- Turns the pump's upward flow into a jet that presses a pool robot's tracks down with at least 3 N and drives it forward with at least 4 N. Flow: 10 m3/h.
- Datum: x from the mid-plane, y forward from the rear axle, z up from the floor.
- Pump tube: centred on x 0, y 39, ends at z 262 with a bore of 52.9 mm.
- Housing: a round seat of 88.8 mm on the same centre, sunk 2.8 mm into a gently domed surface at about z 270. Two slots, 11 mm wide, each have a ledge from z 261 to 263.5, whose edge lies 36.1 mm from the mid-plane.
- Height limit: z 350.
- Folded handle: crosses over the nozzle's front, from y 52 to 66 on the mid-plane, with its underside at z 293.5.
- Must look tidy; it is the highest point of the robot.
- Sun, chlorine, knocks. 30,000 a year.

The two forces set both the angle and the mouth. A mouth of 48 x 35 mm has 1,320 mm2, so 10 m3/h leaves at 2.1 m/s and thrusts with 5.9 N. Leaning 52 degrees to the rear, that gives 3.6 N down and 4.6 N forward.

Outside, the body runs smoothly from the round seat to the oval mouth, up to z 303. It passes about 1 mm under the folded handle. Inside, a partial collar carries the tube's bore on with hardly a step, so the flow isn't tripped where it enters.

It is injection moulded in ASA for the sun, with a wall of about 1.5 to 3 mm, thinnest at the mouth's rear edge. Two legs, 10 mm wide, about 1.7 thick beside the ledges and 2.5 above them, reach into the housing's slots. Barbs 0.8 mm deep snap under the ledges, so no screws are needed. The barbs' lower faces slope, which lets the nozzle be pushed in from above.

The part in CadQuery (millimetres):

```python
"""Outlet nozzle."""

import math
import cadquery as cq

DRAFT = 0.6
WALL = 2.8  # depth of the nozzle's seat under the housing's surface
STEP_COVE = 1
PUMP_Y = 39
SKIN_HALF = 125
UPPER = tuple((*row, 2.4) for row in (
    (-22.3, 204, 0.2, 204), (-21.8, 219, 1.5, 219), (-19.5, 237, 6, 230), (-9.5, 254, 17.5, 240.5), (20, 266.5, 40.5, 250.5), (64, 273, 76.5, 255.5),
    (110, 274.7, 115.5, 255.5), (151, 271, 153, 251.5), (187.5, 263, 184.5, 245), (222.5, 250.5, 215, 233.5), (250, 230.5, 237, 214.5),
    (267.5, 198, 251, 186.5), (278, 155, 259.5, 149), (283, 115, 263, 114.5), (285, 85, 265, 85)))
NOZZLE = ((39, 266.8, 10, 44, 44.5), (33, 274, 22, 35.5, 33), (25, 281.5, 40, 29.8, 24), (19.8, 287.1, 52, 26.3, 19.8))  # y, z, tilt, half width, half length
NOZZLE_T, LEG_X, LEG_T, LEG_HALF, LEG_CATCH = 2.3, 36, 1.6, 5, (261, 263.5)
GUIDE_BORE = 51.2
GUIDE_TOP = 262


def tan(degrees):
    return math.tan(math.radians(degrees))


def profile(rows, x, depth=0):
    """The skin's line in the plane at x, that deep under the surface."""
    out = abs(x) / SKIN_HALF
    line = [cq.Vector(x, y + (sy - y) * out ** crown, z + (sz - z) * out ** crown) for y, z, sy, sz, crown in rows]
    points = []
    for k, (y, z, sy, sz, crown) in enumerate(rows):
        before, after = line[k] - line[max(k - 1, 0)], line[min(k + 1, len(rows) - 1)] - line[k]
        if 0 < k < len(rows) - 1:
            way = (before * after.Length ** 2 + after * before.Length ** 2).normalized()
        else:
            way = (before + after).normalized()
        inward = cq.Vector(0, way.z, -way.y)
        slope = crown * out ** (crown - 1) / SKIN_HALF * inward.dot(cq.Vector(0, sy - y, sz - z))
        points.append(line[k] + inward * (depth * math.hypot(1, slope)))
    steps = [0.0]
    for a, b in zip(rows, rows[1:]):
        steps.append(steps[-1] + math.hypot(b[0] + b[2] - a[0] - a[2], b[1] + b[3] - a[1] - a[3]))
    return cq.Edge.makeSpline(points, parameters=steps)


def closed(edge, z):
    a, b = edge.startPoint(), edge.endPoint()
    rest = cq.Wire.makePolygon([b, cq.Vector(b.x, b.y, z), cq.Vector(a.x, a.y, z), a])
    return cq.Wire.assembleEdges([edge, *rest.Edges()])


def skin(rows, depth=0):
    """All that lies under the housing's domed skin, by that depth."""
    return cq.Workplane(obj=cq.Solid.makeLoft([closed(profile(rows, x, depth), 60) for x in range(-140, 141, 28)]))


def tilted(y, z, tilt):
    """A workplane across the nozzle, leaning back by tilt."""
    normal = (0, -math.sin(math.radians(tilt)), math.cos(math.radians(tilt)))
    return cq.Workplane(cq.Plane(origin=(0, y, z), xDir=(1, 0, 0), normal=normal))


def oval(a, b, plane, points=16):
    """An ellipse with its seam at +y."""
    corners = [(a * math.sin(t), b * math.cos(t)) for t in (math.tau * n / points for n in range(points))]
    return plane.spline(corners, periodic=True, parameters=list(range(points + 1)), makeWire=True).val()


def nozzle_form(depth=0, past=0):
    """The nozzle's cone, that deep; past carries it on out of the mouth."""
    ovals = []
    for k, (y, z, tilt, a, b) in enumerate(NOZZLE):
        lean = (0.9, 0.7, 0.4, 0)[k] * depth
        offset = past if k == len(NOZZLE) - 1 else -lean
        ovals.append(oval(a - depth, b - depth, tilted(y, z, tilt).workplane(offset=offset)))
    y, z, tilt, a, b = NOZZLE[0]
    foot = oval(a - depth + 0.2, b - depth + 0.2, tilted(y, z - 9, tilt).workplane(offset=-0.9 * depth))
    return cq.Workplane(obj=cq.Solid.makeLoft(ovals, False)).union(cq.Workplane(obj=cq.Solid.makeLoft([foot, ovals[0]], True)))


bore = GUIDE_BORE / 2 + 0.9

# carries the pump tube's bore on
collar = (
    cq.Workplane("XZ", origin=(0, PUMP_Y, 0))
    .polyline([(bore, GUIDE_TOP + 0.7), (bore + 1.3, GUIDE_TOP + 0.7), (bore + 1.7, 300), (bore - 0.8, 300)])
    .close()
    .revolve(360, (0, 0), (0, 1))
)
collar = collar.intersect(
    cq.Workplane("YZ")
    .polyline([(PUMP_Y - 9, 260), (80, 260), (80, 301), (PUMP_Y - 9 - 41 * tan(DRAFT), 301)])
    .close()
    .extrude(40, both=True)
)


def at_collar(edge):
    """Whether the edge runs where the collar meets the nozzle's wall."""
    p = edge.positionAt(0.5)
    return p.z > GUIDE_TOP + 8 and p.y > PUMP_Y - 11 and bore - 2 < math.hypot(p.x, p.y - PUMP_Y) < bore + 4


inside = nozzle_form(NOZZLE_T, 0.1).cut(collar)
inside = inside.faces("%BSPLINE").edges().filter(at_collar).fillet(STEP_COVE)

seat = skin(UPPER, WALL).cut(cq.Workplane(origin=(0, PUMP_Y, GUIDE_TOP)).circle(bore + 2.5).extrude(20))

nozzle = nozzle_form().cut(inside).cut(seat)

low, high = LEG_CATCH[0] - 0.05, LEG_CATCH[1] + 0.2
leg = (
    cq.Workplane("XZ", origin=(0, 20, 0))
    .polyline([
        (LEG_X - LEG_T, low - 5), (LEG_X - 0.2, low - 5), (LEG_X + 0.8, low - 0.7), (LEG_X + 0.8, low), (LEG_X, low), (LEG_X, high), (LEG_X + 0.8, high),
        (LEG_X + 1.1, 290), (LEG_X - LEG_T - 0.35, 290)])
    .close()
    .extrude(-40)
)
top_half = LEG_HALF + (291 - (low - 6)) * tan(DRAFT)
leg = leg.intersect(
    cq.Workplane("YZ", origin=(30, 0, 0))
    .polyline([(PUMP_Y - LEG_HALF, low - 6), (PUMP_Y + LEG_HALF, low - 6), (PUMP_Y + top_half, 291), (PUMP_Y - top_half, 291)])
    .close()
    .extrude(10)
)
leg = leg.intersect(
    nozzle_form(NOZZLE_T / 2).union(cq.Workplane(origin=(0, 20, 250)).box(40, 40, 16, centered=False))
)

result = nozzle.union(leg).union(leg.mirror("YZ"))
```
